Nine of these in each switch (180,000 a year) fasten spring contacts and brass terminals to a moulded base, from behind. The joint between contact and brass carries 30 A and must stay tight even if the moulding shrinks.

In order, from the front:
- Brass with 4 mm of M4 thread. A fuse passes 5.3 mm in front of its seat.
- The contact's floor, 0.7 or 0.8 mm thick, with a 4.5 mm hole.
- The base's floor, 3.2 or 3.3 mm thick, with a 6.7 mm hole.
- A wave washer, 6.4 mm bore and 12 mm outside, of 0.5 mm strip.
- The earthed enclosure, 20 mm behind the brass's seat. The screw is live and must stay 12.7 mm from it.

It is driven before the base goes into the box.

If the head clamped through the moulding, any shrinkage would slacken the electrical joint. I give the screw a shoulder that bears on the contact itself, so contact and brass are squeezed metal to metal. The shoulder is 6.2 mm across, which overlaps the 4.5 mm hole and passes the base's 6.7.

It is 4 mm long, longer than the base's floor is thick. That leaves 0.7 to 0.8 mm under the head, where the wave washer holds the base with spring force only.

The thread is M4 x 5 mm. It fills all 4 mm of the brass and stays about 1 mm short of the fuse.

The head must be wide for the washer but low for the spacing: 11 mm across and 2 thick. It ends 0.8 + 4 + 2 = 6.8 mm behind the seat, 13.2 mm from the enclosure. Tolerances of 0.1 mm each on shoulder and head can bring it to 13.0, still clear of the 12.7 it must keep. A head of 2.4 mm would stand only 12.8 mm away, and the same tolerances could bring it to 12.6. A slot 1.2 mm deep suits so thin a head; the 0.8 mm left under it is enough for the washer's light force. The screw is cold headed in C10C, with a rolled thread and zinc plating.

The model, in OpenSCAD:

```openscad
/*
Contact screw. Its shoulder clamps a jaw or fuse clip to the brass, metal on metal; its head holds both on the base through a wave washer.

z = 0 is the shoulder's face, 0.7 or 0.8 mm behind the brass's seat; z runs to the back, so the thread points to -z.
*/

$fn = 96;

EDGE_BREAK = 0.4;
CONTACT_D = 6.2;
CONTACT_L = 4;
CONTACT_HEAD_D = 11;
CONTACT_HEAD_T = 2;
CONTACT_THREAD = 5;
DRIVER_SLOT = 1.2;
M4 = 4;

eps = 0.01;

module screw() {
    top = CONTACT_L + CONTACT_HEAD_T;

    difference() {
        rotate_extrude()
            polygon([
                [0, -CONTACT_THREAD],
                [M4 / 2, -CONTACT_THREAD],
                [M4 / 2, 0],
                [CONTACT_D / 2, 0],
                [CONTACT_D / 2, CONTACT_L],
                [CONTACT_HEAD_D / 2, CONTACT_L],
                [CONTACT_HEAD_D / 2, top - EDGE_BREAK],
                [CONTACT_HEAD_D / 2 - EDGE_BREAK, top],
                [0, top]
            ]);

        translate([-CONTACT_HEAD_D, -DRIVER_SLOT / 2, top - DRIVER_SLOT])
            cube([2 * CONTACT_HEAD_D, DRIVER_SLOT, DRIVER_SLOT + eps]);
    }
}

screw();
```
